A palletizing cell shows its owner's emblem on the side of its cabinet. The emblem, 110 mm across, needs a flat carrier that stands off the wall.

- The wall has four M4 threads on a 132 mm square.
- A spacer 12 mm high and 10 mm in diameter stands on each thread, and the carrier lies on the four spacers.
- M4 button-head screws, with heads 7.6 mm across, come from the front.
- People may lean on it with 200 N in the middle; it must not stay bent.
- It is wiped with disinfectant and seen from close by, and sleeves brush past its corners.
- One for each cell, 100 a year.

Disinfectant and close viewing point to brushed stainless 304, which needs no coating that could chip. The part is flat, so laser cutting makes its outline and all four holes. It leaves the edges sharp enough to catch a sleeve or a wiping cloth, so they are deburred on both faces afterwards.

The screws set a 132 mm square. I add 12 mm on each side, which makes the plate 156 mm square and covers the spacers with 7 mm to spare. Between the screw heads 124 mm stays free, enough for the 110 mm emblem.

With 200 N in the middle, a 132 mm span of 3 mm plate sees about 6,600 / 234 = 28 MPa, far from bending for good. The corners are rounded to 6 mm for the sleeves. The holes are 4.5 mm, ordinary clearance for M4.

The part in FreeCAD (millimetres):

```python
"""Emblem plate."""

import FreeCAD as App
import Part
from FreeCAD import Vector

CLEAR = {3: 3.4, 4: 4.5, 5: 5.5, 6: 6.6, 8: 9}
EMBLEM = 156
EMBLEM_SHEET = 3
EMBLEM_PITCH = 132
EMBLEM_CORNER = 6


def square_of(pitch, at=(0, 0)):
    return [(at[0] + i * pitch / 2, at[1] + j * pitch / 2) for i in (-1, 1) for j in (-1, 1)]


def panel(length, width, thickness, holes=(), corner=0):
    """A rectangular plate with round holes (diameter, points)."""
    plate = Part.makeBox(length, width, thickness, Vector(-length / 2, -width / 2, 0))
    if corner:
        upright = [e for e in plate.Edges if abs(e.BoundBox.ZLength - thickness) < 0.01]
        plate = plate.makeFillet(corner, upright)
    for diameter, points in holes:
        for x, y in points:
            plate = plate.cut(Part.makeCylinder(diameter / 2, thickness + 2, Vector(x, y, -1)))
    return plate


EMBLEM_SCREWS = square_of(EMBLEM_PITCH)

result = panel(EMBLEM, EMBLEM, EMBLEM_SHEET, [(CLEAR[4], EMBLEM_SCREWS)], corner=EMBLEM_CORNER)
Part.show(result)
```
